The link between a ball nut and a tubular push rod runs in a greased 24 mm bore and meets soft stops at both ends of its travel, with up to an estimated 3.2 kN when a load has run away. From the rod's rear end, which is threaded M14 x 1 for 9 mm, a hub on the screw's tip can come within 7.3 mm in front, and the rear stop is met at 29 mm. The part holds the nut (18 mm across, 25.5 mm long, with two 3 mm pin seats at mid-length), lets its 8 mm screw through, and carries a ring magnet in halves (20.2 mm inside, 23.2 mm outside, 5 mm long) and, on its last 9 mm, a split anti-turn ring with a 21.2 mm bore, a 20.3 mm inner rim 1.8 mm long in front and flats 19.9 mm apart; 5,000 a year.

Nearly every surface is round, so I turn the part from 6061 bar, with the nut's seat and the outside in one chucking. Only two flats and the pin holes are milled.

An M14 x 1 spigot, 6.5 mm long, enters the rod and stays 0.8 mm clear of the tip hub in the worst stop. The 23.4 mm body leaves 0.3 mm a side in the bore. The nut lies in an 18 mm bore behind a 2 mm crown, held by two pins pressed into 2.98 mm holes. These sit 15.05 mm back, which leaves the nut 0.3 mm off the crown, so the pins alone locate it.

The magnet's groove leaves a 1.1 mm wall. At the tail, a 20.1 mm groove catches the ring's rim, and flats 19.8 mm apart key it. The smallest section is the spigot's 12.6 mm neck round its 9 mm bore: 3,200 N / 61 mm² is about 52 MPa, well within the alloy's strength.

The model, in CadQuery:

```python
"""Piston."""

import cadquery as cq

STROKE = 100
OVERRUN = 2
LEAD_IN = 0.3
THREAD_RELIEF = 2
DOWEL_SEAT_D = 2.98
FRONT_SEAT_X = 20
REAR_SHOULDER_X = 156
ROD_THREAD = 14
SPIGOT_L = 6.5
SPIGOT_NECK_D = 12.6
DAMPER_NOSE = 1.5
PISTON_X = FRONT_SEAT_X + DAMPER_NOSE + OVERRUN + STROKE
PISTON_L = REAR_SHOULDER_X - DAMPER_NOSE - OVERRUN - PISTON_X
PISTON_D, PISTON_BORE, PISTON_CROWN = 23.4, 9, 2
MAGNET_AT = 1.5
MAGNET_L = 5.2
MAGNET_BORE = 20.2
STOP_L, STOP_SEAT_D, STOP_FLATS, BEAD_D, BEAD_L = 9, 21, 19.8, 20.1, 2
NUT_D = 18
NUT_L = 25.5
NUT_PLAY = 0.3  # the pins alone locate the nut, whose resin cap stays clear of the piston's crown
NUT_AT = PISTON_CROWN + NUT_PLAY
NUT_PIN_AT = NUT_AT + NUT_L / 2


def steps(*stages, start=0):
    """Stepped round: (diameter, length) after one another along z."""
    points, z = [(0, start)], start
    for d, length in stages:
        points += [(d / 2, z), (d / 2, z + length)]
        z += length
    return cq.Workplane("XZ").polyline([*points, (0, z)]).close().revolve(360, (0, 0, 0), (0, 1, 0))


def rims(piece, *places):
    """The circular edges at each (diameter, z)."""
    return piece.edges("%CIRCLE").filter(
        lambda e: any(abs(2 * e.radius() - d) < 1e-3 and abs(e.Center().z - z) < 1e-3 for d, z in places))


piston = steps((ROD_THREAD, SPIGOT_L - THREAD_RELIEF), (SPIGOT_NECK_D, THREAD_RELIEF), (PISTON_D, MAGNET_AT),
               (MAGNET_BORE, MAGNET_L), (PISTON_D, PISTON_L - STOP_L - MAGNET_AT - MAGNET_L), (BEAD_D, BEAD_L),
               (STOP_SEAT_D, STOP_L - BEAD_L), start=-SPIGOT_L)
piston = piston.cut(steps((PISTON_BORE, SPIGOT_L + PISTON_CROWN), (NUT_D, PISTON_L - PISTON_CROWN), start=-SPIGOT_L))
piston = rims(piston, (ROD_THREAD, -SPIGOT_L), (STOP_SEAT_D, PISTON_L)).chamfer(0.5)
piston = rims(piston, (NUT_D, PISTON_L), (PISTON_D, 0)).chamfer(LEAD_IN)

# Two flats key the rotation stop
flats = (
    cq.Workplane("XY")
    .workplane(offset=PISTON_L)
    .circle(PISTON_D)
    .rect(STOP_FLATS, PISTON_D)
    .extrude(-STOP_L)
)
pin_holes = cq.Workplane("YZ").center(0, NUT_PIN_AT).circle(DOWEL_SEAT_D / 2).extrude(PISTON_D, both=True)

result = piston.cut(flats).cut(pin_holes)
```
